Sixty of these, hinged end to end, make one track of a small indoor robot; with two tracks each, 240,000 are needed a year. The hinge pitch is 10 mm, on headed steel pins 1.5 mm across and 39.5 mm long, knurled for 2.5 mm under the head, that must stay in by themselves yet push out for repair. Measured from the track's centre line, a 13-tooth sprocket drives it with two 2 mm discs at ±11 mm, and wheels 38 mm across roll inside it on two 2 mm discs at ±8 mm, which must not wander off. Neighbours bend inward by 28° round the sprocket. The pull reaches 21 N and one wheel presses with up to 28 N. The track may be up to 50 mm wide and should grip hard floors and carpet.

At this number, with hinges, guides and tread in one small piece, injection moulding is the natural way, in ABS. The mould parts on the pin plane, and side cores form the pin holes.

Four knuckles interlock with five fingers of the next link, with 0.2 mm at each side. They are 3.5 mm across; 21 N over the four knuckles makes under 1 MPa beside the holes, so wear rules and not strength. One hole is 1.49 mm and grips the pin, the other 1.68 mm and turns on it. Moulded holes scatter by more than that 0.01 mm of squeeze, so it is the knurl, in the 2.5 mm outermost finger, that surely keeps the pin in. The free hole is set in by 0.08 mm, so that a taut track keeps its 10 mm pitch.

Across the 43 mm width each job has its lane. Windows 3.2 mm wide at ±11 mm let the teeth through to push on a round finger. The wheels' discs roll on solid web between the windows and two 4.2 mm guide horns, with 0.4 mm play each side. Outside, a tapered cross rib bites into carpet. On a hard floor it cannot bite, and ABS holds there by friction alone, at roughly 0.3 to 0.4 of the weight on the track.

The part in FreeCAD (millimetres):

```python
"""Track link."""

import math

import FreeCAD as App
import Part
from FreeCAD import Vector

SHEET = 2
TRACK_W = 43
PITCH = 10
KNUCKLE_R, HINGE_GAP, SIDE_GAP = 1.75, 0.25, 0.2
KNUCKLE_EDGES = [2.4, 6.3, 13.8, 17.1, 19.8]  # from the middle out: finger, knuckle, finger, knuckle, finger
RIB_BASE, RIB_TOP, RIB_Z = 3.2, 2.4, 3.75
ROW_Y, WINDOW_W = 11, 3.2  # windows for the sprocket's teeth
LANE_Y, LANE_PLAY = 8, 0.4  # the wheels' discs run on the solid web between the horns and the windows
TREAD_DEPTH, TREAD_TAPER = 0.6, 0.6
HORN_BASE, HORN_TIP, HORN_H = (4.6, 2.6), (2, 1.6), 4.2
HORN_Y = LANE_Y - SHEET / 2 - LANE_PLAY - HORN_BASE[1] / 2
PIN_TIGHT, PIN_FREE, PIN_TAKE_UP = 1.49, 1.68, 0.08  # the free hole is set in, so that a taut track keeps its pitch
PIN_HOLES = [(PIN_TAKE_UP, PIN_FREE), (PITCH, PIN_TIGHT)]
FINGERS = [(0, KNUCKLE_EDGES[0]), *[(KNUCKLE_EDGES[k] + SIDE_GAP, KNUCKLE_EDGES[k + 1]) for k in (1, 3)]]
KNUCKLES = [(KNUCKLE_EDGES[k] + SIDE_GAP, KNUCKLE_EDGES[k + 1]) for k in (0, 2)]
WEB_START = KNUCKLE_R + HINGE_GAP


def cross_cylinder(r, x, y0, y1):
    """A cylinder across the track, from y0 to y1."""
    return Part.makeCylinder(r, y1 - y0, Vector(x, y0, 0), Vector(0, 1, 0))


def side_prism(points, arc, y0, y1):
    """A profile of (x, z) points, closed by an arc through a mid point, from y0 to y1."""
    pts = [Vector(x, y0, z) for x, z in points]
    mid = Vector(arc[0], y0, arc[1])
    edges = Part.makePolygon(pts).Edges + [Part.Arc(pts[-1], mid, pts[0]).toShape()]
    return Part.Face(Part.Wire(edges)).extrude(Vector(0, y1 - y0, 0))


def rectangle(x, y, z, size):
    """A level rectangular wire around its centre."""
    dx, dy = size[0] / 2, size[1] / 2
    return Part.makePolygon([Vector(x - dx, y - dy, z), Vector(x + dx, y - dy, z),
                             Vector(x + dx, y + dy, z), Vector(x - dx, y + dy, z),
                             Vector(x - dx, y - dy, z)])


def link_blank():
    """The link without its pin holes."""
    r, web = KNUCKLE_R, PITCH - 2 * WEB_START
    half = Part.makeBox(web, TRACK_W / 2, 2 * r, Vector(WEB_START, 0, -r))
    half = half.multiFuse([Part.makeBox(WEB_START, y1 - y0, 2 * r, Vector(PITCH - WEB_START, y0, -r))
                           for y0, y1 in FINGERS])
    # window for the sprocket's tooth
    half = half.cut(Part.makeBox(PITCH - WEB_START, WINDOW_W, 2 * r,
                                 Vector(WEB_START, ROW_Y - WINDOW_W / 2, -r)))
    # the tooth bears on a round roller
    parts = [cross_cylinder(r, PITCH, y0, y1) for y0, y1 in FINGERS[1:]]

    # the knuckle's sides lean in from its widest points up to the rib
    lean = math.atan2(r - RIB_BASE / 2, WEB_START)
    profile = [
        (-r * math.cos(2 * lean), r * math.sin(2 * lean)),
        (-RIB_BASE / 2, WEB_START),
        (RIB_BASE / 2, WEB_START),
        (r - r * math.tan(lean), r),
        (WEB_START, r),
        (WEB_START, -r),
        (0, -r),
    ]
    for y0, y1 in KNUCKLES:
        parts.append(side_prism(profile, (-r * math.sqrt(0.5), -r * math.sqrt(0.5)), y0, y1))
    half = half.multiFuse(parts).removeSplitter()

    # tread pockets
    pockets = []
    for y0, y1 in KNUCKLES:
        pockets.append(Part.makePolygon([
            Vector(WEB_START + 0.5, y0 + TREAD_TAPER, r), Vector(PITCH - WEB_START, y0, r),
            Vector(PITCH - WEB_START, y1, r), Vector(WEB_START + 0.5, y1 - TREAD_TAPER, r),
            Vector(WEB_START + 0.5, y0 + TREAD_TAPER, r)]))
    pockets.append(rectangle(PITCH / 2, (KNUCKLE_EDGES[3] + TRACK_W / 2) / 2 + SIDE_GAP, r, (web - 2, 2.2)))
    for wire in pockets:
        half = half.cut(Part.Face(wire).extrude(Vector(0, 0, -TREAD_DEPTH)))

    # guide horn, between the wheel's discs
    horn = Part.makeLoft([rectangle(PITCH / 2, HORN_Y, z, size)
                          for z, size in ((-r, HORN_BASE), (-r - HORN_H, HORN_TIP))], True)
    half = half.fuse(horn)

    # cross rib, bridging the next link's fingers
    lean = math.atan2((RIB_BASE - RIB_TOP) / 2, RIB_Z + 1 - WEB_START)
    reach = RIB_BASE / 2 * math.cos(lean) + WEB_START * math.sin(lean)
    angle = lean + math.acos(reach / RIB_Z)
    x, z = RIB_Z * math.cos(angle), RIB_Z * math.sin(angle)
    rib = side_prism([(-x, z), (-RIB_BASE / 2, WEB_START), (RIB_BASE / 2, WEB_START), (x, z)],
                     (0, RIB_Z), -KNUCKLE_EDGES[3], KNUCKLE_EDGES[3])

    middle = cross_cylinder(r, PITCH, -KNUCKLE_EDGES[0], KNUCKLE_EDGES[0])
    other = half.mirror(Vector(0, 0, 0), Vector(0, 1, 0))
    return half.multiFuse([other, middle, rib]).removeSplitter()


link = link_blank()
for x, d in PIN_HOLES:
    link = link.cut(cross_cylinder(d / 2, x, -TRACK_W / 2, TRACK_W / 2))

result = link
Part.show(result)
```
